In the floor of a tracked robot chassis, a pair of these carries the user's battery, which is 250 long and 200 wide.

- Each runs lengthwise between two cross tubes of the welded frame. The tubes are 50 wide and 30 high, with a 4 mm wall and outer corners of 6 mm radius, and their facing sides are 300 mm apart.
- The pair stands 90 mm left and right of the middle plane.
- Top level with the cross tubes, and nothing below their underside, which faces the ground.
- Load: at worst the whole 100 kg payload is stowed down here. Shared by two and doubled for a drop, that is about 1,000 N in the middle of one.
- Rain and mud. The frame is powder-coated and baked after it is joined.
- 300 a year.

Level with the cross tubes above and below means 30 mm high, so I use 50 × 30 box section with a 2.5 mm wall, in S235. It is sawn square to 300 mm and welded in between. Along the top and bottom the cross tubes' round corners curve away from the saw cut, by 1.1 mm at the inside of my wall and 6 mm at the outside, and the weld must fill that groove. The 50 mm width puts each bearer from 65 to 115 mm off the middle, so a 200 mm wide battery rests on both with 35 mm.

Strength is no issue: 1,000 N in mid-span gives 1,000 × 300 / 4 = 75 N m, about 23 MPa at the vent hole. A thinner wall would carry it too, but would be harder to weld to the heavier cross tubes.

The welds close both ends. A Ø5 hole in the middle of the underside lets the air out while the coating bakes, and lets water out later.

The part in CadQuery (millimetres):

```python
"""Bearer, centred on the origin: x runs along it and z is up."""

import cadquery as cq

FRAME_L = 700
TUBE_W, TUBE_H = 50, 30  # cross tubes and bearers
TUBE_WALL = 2.5
TUBE_R = 3
VENT_D = 5  # under each tube that the welds close
CROSS_X = (325, FRAME_L - TUBE_W / 2)
BEARER_L = CROSS_X[1] - CROSS_X[0] - TUBE_W
width = TUBE_W
height = TUBE_H
wall = TUBE_WALL
length = BEARER_L
vented = True
corner = TUBE_R

bore = (
    cq.Workplane("XY")
    .box(length, width - 2 * wall, height - 2 * wall)
    .edges("|X")
    .fillet(corner - wall)
)
piece = cq.Workplane("XY").box(length, width, height).edges("|X").fillet(corner).cut(bore)
if vented:
    piece = piece.cut(cq.Workplane("XY").circle(VENT_D / 2).extrude(-height))

result = piece
```
